Carries a robot's tilting hand and its drive. Datum: wrist centre; x forward, y along the tilt axis, z up (mm).

- Forearm tube at x −492: 176 spigot, twelve M10 on a 206 circle, 8 mm dowel.
- Motor, rear side of x −302: 110 pilot, four M8 on 145.
- Gearbox along y at x −210.7: pilots 144 and 90, six M8 on 164.
- Tilt bearings 100 × 140 × 20, at y ±100 to ±120, with 120 mm seals inside them.
- Gears in oil, y −122 to −156: a 208 wheel on the tilt axis, a 96 pinion on the gearbox and two 100 idlers, on 28 mm pins at x −136.9, z ±51.2.
- The hand is 170 wide at the bearings and 176 from 100 ahead of the centre, with a 200 disc from 171 ahead, tilts ±120°, and its rear sweeps a radius of 117.
- A 10 mm lead runs forward on the +y side.
- Covers close both sides with M6 screws; the −y one sits on two 10 mm dowels and bears the idler pins' outer ends.
- Load: 2.2 kN, 600 ahead of the centre; 3,000 Nm peak about y.
- 400 a year.

Bearings, gearbox and idlers must keep their centres under 3,000 Nm, so one casting holds them all; a bolted-on cheek would put a joint between the two tilt bearings, and between the gearbox's two pilots. Ductile iron gives stiffness, and sand cores form the hollows.

The cheeks stand 180 mm apart, 5 mm clear of the hand on each side at the bearings, but only 2 mm clear of its 176 mm barrel. Both surfaces there stay as cast, which can use that up: before painting, a 1 mm feeler must pass there through the whole tilt, or the cheek is ground back until it does. The hand's 200 mm disc is wider than the gap and must stay outside it: at 120° of tilt it comes down to z 126 beside the cheeks, whose edge there lies at z 120. The throat's floor lies at x −126, 9 mm behind the hand's sweep. The gear cheek reaches out to y −158: a 30 mm wall carries the bearing, and a 15 mm rim encloses the oil. The other cheek ends at y 122, with a window for the lead.

The idler pins sit 27 mm deep in bosses milled to y −122. Their bores and the cover's dowels are cut in one set-up, as the cover bears the pins' other ends.

At the tube joint the payload bends with 2.2 kN × 1.09 m = 2.4 kNm, and at the wrist's peak with 3,000 Nm / 0.6 m × 1.09 m = 5.5 kNm. Twelve M10 screws take it, with at most 6 kN each against some 50 kN of preload in class 12.9; the 176 mm pilot centres the joint. Milling comes from three sides, both cheeks and the rear; one 6 mm hole is drilled from above.

CAD program (build123d, mm):

```python
"""Wrist fork."""

import math
from collections import namedtuple
from functools import cache
from build123d import *

X, Y, Z, O = Vector(1, 0, 0), Vector(0, 1, 0), Vector(0, 0, 1), Vector(0, 0, 0)
PITCH = {3: 0.5, 4: 0.7, 5: 0.8, 6: 1, 8: 1.25, 10: 1.5, 12: 1.75, 16: 2, 20: 2.5, 24: 3}  # ISO 261
POINT = 0.3  # length of a drill's point, in diameters
Seat = namedtuple("Seat", "way at d rise core lead spigot", defaults=(0, 0, 0))  # round face or bore; core: the hole already there
Pad = namedtuple("Pad", "way at size rise r")  # flat face or pocket with corners of radius r
Holes = namedtuple("Holes", "way spots d depth kind through sink pitch lead", defaults=(False, None, None, 0))  # sink: counterbore (d, rise); lead: chamfer of an open mouth
Gear = namedtuple("Gear", "module teeth z0 z1 thinned")  # thinned: by so much is each tooth under size
Ring = namedtuple("Ring", "bore d width")  # bearing, bush or lip seal
Motor = namedtuple("Motor", "flange plate body corner length cover pcd screw pilot shaft nose socket rotor stack shank key")  # shank, key: of its pinion


def on(way, at=O, turn=0):
    """The place whose z points along way."""
    return Location(Plane(origin=at, x_dir=X if abs(way.X) < 0.01 else Y if abs(way.Y) < 0.01 else Z, z_dir=way)) * Rot(0, 0, turn)


def polar(r, angle, centre=(0, 0)):
    return centre[0] + r * math.cos(math.radians(angle)), centre[1] + r * math.sin(math.radians(angle))


def spot(place, *xyz):
    return (place * Pos(*xyz)).position


def circle(pcd, angles, at=O, way=Z):
    """Spots on a bolt circle: a count (set half a pitch off the axes) or a list of angles."""
    angles = [(k + 0.5) * 360 / angles for k in range(angles)] if isinstance(angles, int) else angles
    return [spot(on(way, at), *polar(pcd / 2, a)) for a in angles]


def box(u0, u1, v0, v1, r=0):
    return [(u0, v0, r), (u1, v0, r), (u1, v1, r), (u0, v1, r)]


def centred(size, r=0, centre=(0, 0)):
    return box(centre[0] - size[0] / 2, centre[0] + size[0] / 2, centre[1] - size[1] / 2, centre[1] + size[1] / 2, r)


def inset(corners, by):
    """An anticlockwise outline moved inward."""
    moved = []
    for a, b, c in zip(corners[-1:] + corners[:-1], corners, corners[1:] + corners[:1]):
        m, n = (Z.cross(Vector(q[0] - p[0], q[1] - p[1])).normalized() for p, q in ((a, b), (b, c)))
        p = Vector(*b[:2]) + (m + n) * (by / (1 + m.dot(n)))
        moved.append((p.X, p.Y, max(b[2] - math.copysign(1, m.cross(n).Z) * by, 4)))
    return moved


def tapped(way, spots, d, depth=None, **more):
    return Holes(way, spots, d, depth or 2 * d, "tap", **more)


def groove(way, at, bore):
    """The groove of an O-ring in a face."""
    return Seat(way, at - way * GROOVE, bore + 2 * CORD + 1, GROOVE, spigot=bore - 1)


def centres(a, b):
    return a.module * (a.teeth + b.teeth) / 2


def sync_hole(way, at):
    """One of a pair across a joint: at the axis's zero a straightedge touches the gauge pins in both."""
    return Holes(way, [at + way], 6, 9, "full ream")


FOREARM = 1142
STOCK = 3  # machining stock on castings
SKIM = STOCK + 1  # height of a facing cut
CORD = 3
GROOVE = 2.4
SOCKET_DEPTH = 40
MEDIUM = Motor(flange=130, plate=13, body=120, corner=28, length=215, cover=35, pcd=145, screw=8, pilot=110, shaft=35, nose=25, socket=22, rotor=76, stack=132, shank=SOCKET_DEPTH, key="Pinion")
CASE_5 = (164, [hand * a for hand in (-1, 1) for a in (65, 110, 155)])  # none lies toward the fork's throat
PILOT = {"carrier 1": 340, "case 1": 440, "hub 1": 150, "carrier 2": 200, "case 2": 340, "carrier 3": 296, "case 3": 330, "case 5": 144, "nose 5": 90, "case 6": 140, "carrier 6": 116}
TILT_BEARING = Ring(100, 140, 20)
TILT_SEAL = Ring(100, 120, 8)
WHEEL_5, IDLER_5, PINION_5 = (Gear(4, count, 122, 156, 0.015) for count in (50, 23, 22))
LOOP_TEETH = 17  # whole pitches round the ring of wheel 5, idler, pinion and idler
WRIST_JOINT = 650
WRIST_PILOT = 176
WRIST_BOLTS = (206, [side + a for side in (90, 270) for a in (-50, -30, -10, 10, 30, 50)])
WRIST_DOWEL = (206, [0])


def idler_angles():
    """How far the idlers lie off the line of centres, seen from the wheel and from the pinion, so that the teeth of both fit."""
    at_wheel = 20
    for _ in range(10):
        at_pinion = math.degrees(math.asin(polar(IDLER_TO_WHEEL, at_wheel)[1] / IDLER_TO_PINION))
        at_wheel += LOOP_TEETH - ((WHEEL_5.teeth + IDLER_5.teeth) * at_wheel + (PINION_5.teeth + IDLER_5.teeth) * at_pinion) / 180
    return at_wheel, at_pinion


IDLER_TO_WHEEL, IDLER_TO_PINION = centres(WHEEL_5, IDLER_5), centres(PINION_5, IDLER_5)
IDLER_ANGLE, PINION_ANGLE = idler_angles()
IDLERS = {hand: polar(IDLER_TO_WHEEL, 180 - hand * IDLER_ANGLE) for hand in (1, -1)}  # (x, z) of the two, which share the torque
FORK_REAR, MOTOR_5_X, CROSS_X = WRIST_JOINT - FOREARM, -302, polar(IDLER_TO_PINION, 180 + PINION_ANGLE, IDLERS[1])[0]
CHEEK_IN, BEARING_5_Y, GEAR_5_FLOOR, GEAR_5_FACE, CABLE_FACE, CARTRIDGE_Y = 90, 100, 120, 158, 122, 100
FORK_BARREL = [(0, FORK_REAR - STOCK), (117, FORK_REAR - STOCK), (117, -440, 100), (114, -330, 300), (114, -120), (0, -120)]
FORK_PAD, FORK_PAD_XS = [(0, 104), (22, 104), (16, 121, 3), (0, 121)], (-305, -228)  # under the barrel
FORK_ROOM = [(0, -500), (85, -500), (85, -458), (100, -445, 8), (100, MOTOR_5_X - STOCK, 10), (50, MOTOR_5_X - STOCK), (50, -250), (0, -250)]
GEAR_CHEEK = [(123, -123, 120), (123, 123, 120), (-262, 119, 75), (-326, 0, 75), (-262, -119, 75)]  # (x, z)
CABLE_CHEEK = [(123, -106, 104), (123, 106, 104), (-180, 120, 900), (-375, 108, 60), (-484, 48, 24), (-484, -48, 24), (-375, -108, 60), (-180, -120, 900)]
CHEEK_RIM, CABLE_CHEEK_LEVELS = 15, ((CABLE_FACE + STOCK, 0), (CHEEK_IN, 0), (60, 5), (25, 18))  # y, inset
THROAT = [(140, -140), (140, 140), (-207, 140), (-172, 88, 30), (-150, 68, 30), (-126, 26, 40), (-126, -26, 40), (-150, -68, 30), (-172, -88, 30), (-207, -140)]
CROWN_ROOM = [(-137, -24, 30), (-137, 24, 30), (-162, 62, 30), (-205, 88, 30), (-287, 88, 20), (-287, -88, 20), (-205, -88, 30), (-162, -62, 30)]
CABLE_WINDOW = [(-455, -28, 14), (-385, -62, 20), (-318, -62, 14), (-318, 62, 14), (-385, 62, 20), (-455, 28, 14)]
IDLER_FLOOR_Y = 95
IDLER_SHANK = 28
IDLER_THROW = 0.2
GEAR_5_DOWELS = [(-200, 90), (-200, -90)]
IDLER_BORES = [(x - IDLER_THROW, z) for x, z in IDLERS.values()]
GEAR_5_SCREWS = [polar(115.5, a) for a in (-80, -27, 27, 80)] + [(x, side * z) for x, z in ((-105, 113), (-220, 111.5), (-290, 51)) for side in (-1, 1)]
CABLE_SCREWS = [(x, side * z) for x, z in ((55, 76), (-120, 94), (-335, 87)) for side in (-1, 1)]
FORK_CUTS = dict(
    gear_face=Pad(-Y, Vector(-100, -GEAR_5_FACE, 0), (490, 290), SKIM, 40),
    drive_bearing=Seat(-Y, Y * -BEARING_5_Y, TILT_BEARING.d, GEAR_5_FLOOR - BEARING_5_Y, core=112, lead=1),  # H7: the bearings come pressed on their shafts, and slide in
    drive_seal=Seat(-Y, Y * (1 - CHEEK_IN), TILT_SEAL.d, 11, core=112, lead=0.5),
    nose_bore=Seat(-Y, Vector(CROSS_X, -84, 0), PILOT["nose 5"], GEAR_5_FLOOR - 84, core=82, lead=1),
    **{f"idler_boss_{k}": Seat(-Y, Vector(x, -IDLER_5.z0, z), 46, SKIM) for k, (x, z) in enumerate(IDLER_BORES, 1)},
    **{f"idler_bore_{k}": Seat(-Y, Vector(x, -IDLER_FLOOR_Y, z), IDLER_SHANK, IDLER_5.z0 - IDLER_FLOOR_Y, lead=0.5) for k, (x, z) in enumerate(IDLER_BORES, 1)},
    gear_dowels=Holes(-Y, [Vector(x, -GEAR_5_FACE, z) for x, z in GEAR_5_DOWELS], 10, 14, "ream"),
    gear_screws=tapped(-Y, [Vector(x, -GEAR_5_FACE, z) for x, z in GEAR_5_SCREWS], 6, 13),
    cable_face=Pad(Y, Vector(-180, CABLE_FACE, 0), (660, 290), SKIM, 40),
    support_bearing=Seat(Y, Y * BEARING_5_Y, TILT_BEARING.d, CABLE_FACE - BEARING_5_Y, core=112, lead=1),
    support_seal=Seat(Y, Y * (CHEEK_IN - 1), TILT_SEAL.d, 11, core=112, lead=0.5),
    cartridge_seat=Seat(Y, Vector(CROSS_X, CARTRIDGE_Y, 0), 184, CABLE_FACE - CARTRIDGE_Y, core=136),
    cartridge_bore=Seat(Y, Vector(CROSS_X, 69, 0), PILOT["case 5"], CARTRIDGE_Y - 69, core=136, lead=1),
    cartridge_screws=tapped(Y, circle(*CASE_5, Vector(CROSS_X, CARTRIDGE_Y, 0), Y), 8),
    cable_screws=tapped(Y, [Vector(x, CABLE_FACE, z) for x, z in CABLE_SCREWS], 6, 13),
    rear=Seat(-X, X * FORK_REAR, 250, SKIM, core=170),
    tube_pilot=Seat(-X, X * (FORK_REAR + 7), WRIST_PILOT, 7, core=170, lead=1),
    tube_ring=groove(-X, X * FORK_REAR, 182),
    motor_5=Seat(-X, X * MOTOR_5_X, 168, SKIM, core=100),
    motor_5_pilot=Seat(-X, X * (MOTOR_5_X + 7), MEDIUM.pilot, 7, core=100, lead=1),
    motor_5_screws=tapped(-X, circle(MEDIUM.pcd, 4, X * MOTOR_5_X, X), 8, 15),
    tube_screws=tapped(-X, circle(*WRIST_BOLTS, X * FORK_REAR, X), 10, 21),
    dowel=Holes(-X, circle(*WRIST_DOWEL, X * FORK_REAR, X), 8, 12, "ream"),
    sync_5=sync_hole(Z, Vector(0, 106, 111.5)),
)


def side(y=0):
    return Plane.XZ.offset(-y)


def outline(plane, corners):
    """A sketch from corners (u, v) or (u, v, radius)."""
    points, bends = [Vector(*c[:2]) for c in corners], []
    for k, (p, corner) in enumerate(zip(points, corners)):
        r = corner[2] if len(corner) > 2 else 0
        back, ahead = (points[k - 1] - p).normalized(), (points[(k + 1) % len(points)] - p).normalized()
        half = math.radians(back.get_angle(ahead)) / 2
        bends.append([p + back * (r / math.tan(half)), p + (back + ahead).normalized() * (r / math.sin(half) - r), p + ahead * (r / math.tan(half))] if r else [p])
    edges = []
    for bend, after in zip(bends, bends[1:] + bends[:1]):
        if len(bend) > 1:
            edges.append(Edge.make_three_point_arc(*bend))
        if (after[0] - bend[-1]).length > 1e-6:
            edges.append(Edge.make_line(bend[-1], after[0]))
    return plane.location * Face(Wire(edges))


def disc(plane, d, centre=(0, 0)):
    return plane.location * Pos(*centre) * Face(Wire.make_circle(d / 2))


def spun(profile, way=Z, at=O, mode=Mode.ADD):
    """Revolves a (radius, height) profile about way."""
    radial = -Z if abs(way.Z) < 0.5 else X
    return revolve(outline(Plane(origin=at, x_dir=radial, z_dir=radial.cross(way)), profile), Axis(at, way), mode=mode)


def pulled(sketch, run, mode=Mode.ADD):
    """Extrudes a sketch along the vector run."""
    return extrude(sketch, amount=run.length, dir=run.normalized(), mode=mode)


def cushion(sketch, run, near=0, far=0, bevel=0):
    """An extrusion whose near and far rims are rounded, or whose far rim is bevelled."""
    with BuildPart() as block:
        pulled(sketch, run)
        for k, size, dress in ((0, near, fillet), (-1, far, fillet), (-1, bevel, chamfer)):
            if size:
                dress(block.faces().sort_by(Axis(O, run))[k].edges(), size)
    return block.part


def blend(builder, r):
    """Rounds the seam where the last feature meets the body."""
    fillet(builder.edges(Select.NEW), r)


def tap_drill(holes):
    return round(holes.d - (holes.pitch or PITCH[holes.d]) + 0.01, 1)


def drilled(holes):
    """Diameter and full depth of the drill that starts a hole."""
    if holes.kind == "tap":
        return tap_drill(holes), holes.depth + 2.5 * (holes.pitch or PITCH[holes.d])
    if holes.kind == "ream":
        return round(holes.d) - 0.2, holes.depth + 1.5
    if holes.kind == "full ream":  # down to the drill's cone
        return holes.d - 0.25, holes.depth
    return holes.d, holes.depth + 0.5 * holes.through


def cutters(cut):
    """The room that a machined feature takes out."""
    if isinstance(cut, Pad):
        return [Solid.extrude(outline(Plane(on(cut.way, cut.at)), centred(cut.size, cut.r)), cut.way * cut.rise)]
    r = cut.d / 2
    if isinstance(cut, Seat):
        spots, s, lead, top = [cut.at], cut.spigot / 2, cut.lead, cut.rise
        if s:
            line = [(s, 0), (r, 0), (r, top + 0.5)] + ([(s - lead - 0.5, top + 0.5), (s, top - lead)] if lead else [(s, top + 0.5)])
        else:
            line = [(0, 0), (r, 0)] + ([(r, top - lead), (r + lead + 0.5, top + 0.5), (0, top + 0.5)] if lead else [(r, top), (0, top)])
    else:
        spots, (d, depth) = cut.spots, drilled(cut)
        line = [(0, -depth - POINT * d), (d / 2, -depth)] + ([(d / 2, -cut.depth)] * (depth > cut.depth) + [(r, -cut.depth)]) * (d < cut.d)
        line += [(r, 0), (cut.sink[0] / 2, 0), (cut.sink[0] / 2, cut.sink[1]), (0, cut.sink[1])] if cut.sink else [(r, -cut.lead), (r + cut.lead + 0.5, 0.5), (0, 0.5)] if cut.lead else [(r, 0.5), (0, 0.5)]
    tool = Solid.revolve(outline(Plane.XZ, line), 360, Axis.Z)
    return [on(cut.way, p) * tool for p in spots]


def machine(cuts):
    """Cuts faces and seats one after another, then all holes."""
    for cut in cuts.values():
        if not isinstance(cut, Holes):
            add(cutters(cut), mode=Mode.SUBTRACT)
    holes = [tool for cut in cuts.values() if isinstance(cut, Holes) for tool in cutters(cut)]
    if holes:
        add(holes, mode=Mode.SUBTRACT)


@cache
def wrist_fork_casting():
    with BuildPart() as casting:
        spun(FORK_BARREL, X)
        add(cushion(outline(side(-GEAR_5_FACE - STOCK), GEAR_CHEEK), Y * 150, far=60))
        blend(casting, 25)
        loft([outline(side(y), inset(CABLE_CHEEK, by)) for y, by in CABLE_CHEEK_LEVELS])
        for x in FORK_PAD_XS:
            spun(FORK_PAD, -Z, X * x)
        add(cushion(outline(side(-CHEEK_IN), THROAT), Y * 2 * CHEEK_IN, 6, 6), mode=Mode.SUBTRACT)
        spun(FORK_ROOM, X, mode=Mode.SUBTRACT)
        pulled(outline(side(-GEAR_5_FLOOR), inset(GEAR_CHEEK, CHEEK_RIM)), Y * -50, Mode.SUBTRACT)
        for x, z in IDLER_BORES:
            spun([(0, 115), (21, 115), (20, IDLER_5.z0 + STOCK), (0, IDLER_5.z0 + STOCK)], -Y, Vector(x, 0, z))
        for x, z in GEAR_5_DOWELS:
            pulled(outline(side(-GEAR_5_FLOOR), centred((26, 38), 12, (x, z + math.copysign(6, z)))), Y * (GEAR_5_FLOOR - GEAR_5_FACE - STOCK))
        pulled(outline(side(-38), CROWN_ROOM), Y * 76, Mode.SUBTRACT)
        spun([(0, -130), (41, -130), (41, -85), (74, -85, 6), (74, 70), (68, 70), (68, 130), (0, 130)], Y, X * CROSS_X, Mode.SUBTRACT)
        pulled(outline(side(60), CABLE_WINDOW), Y * 80, Mode.SUBTRACT)
        pulled(disc(side(-140), 112), Y * 280, Mode.SUBTRACT)
    return casting.part


with BuildPart() as fork:
    add(wrist_fork_casting())
    machine(FORK_CUTS)

result = fork.part
```
